Please design the end closure for one main tube of a router's welded base. The tube is 120 mm wide and 350 mm high with a 6 mm wall and 12 mm outside corners. It must be shut against dust.

The same end carries a tool holder, a solid block whose back face is 45 mm high. Two M8 screws pass through it at mid-height, 25 mm either side of the tube's upright centre line and 18 mm above the tube's centre. The screws reach 9 mm beyond the block's back face. Nobody can get a spanner inside the tube.

Holder and tools weigh about 3 kg. Allow for a hand pulling down with 200 N, 70 mm out from the closure. Indoor workshop, painted frame. We need 100 a year.

The closure has to seal the tube and give two screws something to bite on from outside, so it is a plate with threads in it. I laser cut it from S235, which welds to the tube, and tap it in a jig. It is painted with the frame after welding.

The outline repeats the tube's, 120 x 350 mm with 12 mm corners, so the joint runs flush all round.

Thickness is 8 mm, which gives M8 one diameter of thread and lets the screws engage all of it. The 200 N pull at 70 mm tips the holder about its lower edge, 22.5 mm below the screws: 200 x 70 / 22.5 / 2 = 311 N in each. That is small for M8 in steel, so no nuts or thicker bosses are needed. The two holes are the only openings.

The model, in build123d:

```python
"""Holder cap."""

from typing import NamedTuple
from build123d import *

NZ = (0, 0, -1)
PITCH = {3: 0.5, 4: 0.7, 5: 0.8, 6: 1, 8: 1.25, 10: 1.5, 12: 1.75, 20: 2.5}  # ISO 261
LEAD_IN = 0.5
TABLE_T = 25
TABLE_TOP = 820
SIDE_W = 120
SIDE_H = 350
TUBE_R = 12
CAP_T = 8
BASE_TOP = TABLE_TOP - TABLE_T
SIDE_Z = BASE_TOP - SIDE_H / 2
HOLDER_Z = 638
HOLDER_SCREWS = 25


class Holes(NamedTuple):
    """Like holes that start at points and run along way. sink is a counterbore's diameter and depth."""

    kind: str
    d: float
    points: list
    way: tuple
    depth: float
    blind: bool = False
    sink: tuple = (0, 0)
    pitch: float = 0

    @property
    def drilled(self):
        """The depth of a blind thread's core hole."""
        return self.depth + 3 * self.pitch

    @property
    def from_behind(self):
        return self._replace(points=[tuple(Vector(p) + Vector(self.way) * self.depth) for p in self.points], way=tuple(-c for c in self.way))


def tapped(size, points, way, depth, blind=False, pitch=None):
    return Holes("tapped", size, points, way, depth, blind, pitch=pitch or PITCH[size])


def grid(xs, ys, z=0):
    return [(x, y, z) for x in xs for y in ys]


def pair(half, middle=0):
    return (middle - half, middle + half)


STANDING = (Align.CENTER, Align.CENTER, Align.MIN)


def drill(table):
    """Cuts a table of holes into the part being built."""
    for holes in table.values():
        with Locations(*[Plane(p, z_dir=holes.way) for p in holes.points]):
            Cylinder(holes.d / 2, holes.depth, align=STANDING, mode=Mode.SUBTRACT)
            if holes.sink[1]:
                Cylinder(holes.sink[0] / 2, holes.sink[1], align=STANDING, mode=Mode.SUBTRACT)
            if holes.blind and holes.pitch:
                Cylinder((holes.d - holes.pitch) / 2, holes.drilled, align=STANDING, mode=Mode.SUBTRACT)
            if holes.kind in ("bored", "reamed"):
                Cone(holes.d / 2 + LEAD_IN, holes.d / 2, LEAD_IN, align=STANDING, mode=Mode.SUBTRACT)


HOLDER_CAP_HOLES = {"holder": tapped(8, grid(pair(HOLDER_SCREWS), [HOLDER_Z - SIDE_Z], CAP_T), NZ, CAP_T)}
holes = HOLDER_CAP_HOLES

with BuildPart() as cap:
    with BuildSketch():
        RectangleRounded(SIDE_W, SIDE_H, TUBE_R)
    extrude(amount=CAP_T)
    drill(holes)

result = cap.part
```
